A sheet-steel oil tank, 310 mm long with a 3 mm floor, stands on a demolition machine's flat steel deck on two of these, so 500 are made a year. Full, and with the cover that rests on it, the tank weighs about 60 kg and is jolted at up to three times that. One of its corners is cut away, 120 mm along the side and 224 mm along the end, and there one bar comes out from under the floor early. Each piece runs lengthwise under the floor, its middle line 20 mm inside the tank's side, and is held down by two M10 screws 360 mm apart, which have to be turned from above, clear of the tank's ends.

Bolting through the tank's own floor would mean holes below the oil, so the screws go outside and something stiff must reach them. A flat bar does that: 388 x 30 mm, laser-cut from 12 mm S355 and welded under the floor.

Because it lies on the deck over its whole length, the weight passes straight down and the bar hardly bends. Three times 60 kg is 1.8 kN, or under 0.5 kN for each of the four screws. At the cut corner about 130 mm of bare bar lie between the floor and the screw. When a jolt lifts the tank, 0.5 kN on that lever makes 65 N m, or 90 MPa in the 30 x 12 mm section, a quarter of the yield strength of S355.

The 11 mm holes lie 25 mm beyond the tank's ends, and further from its wall at the cut corner, which leaves room for a socket. Past them the bar runs on for 14 mm, with corners rounded to 10 mm. At 30 mm wide its outer edge stays 5 mm inside the tank's side, so the weld along it lies under the floor. It is painted with the tank.

The part in CadQuery (millimetres):

```python
"""Tank rail."""

import cadquery as cq

CLEAR = {3: 3.4, 4: 4.5, 5: 5.5, 6: 6.6, 8: 9, 10: 11, 12: 13.5, 16: 17.5}
RAIL_T = 12
RAIL_BOLTS = (-180, 180)

result = (
    cq.Workplane("XY")
    .box(RAIL_BOLTS[1] - RAIL_BOLTS[0] + 2 * 14, 30, RAIL_T, centered=(True, True, False))
    .edges("|Z")
    .fillet(10)
    .faces(">Z")
    .workplane(origin=(0, 0, RAIL_T))
    .pushPoints([(x, 0) for x in RAIL_BOLTS])
    .hole(CLEAR[10])
)
```
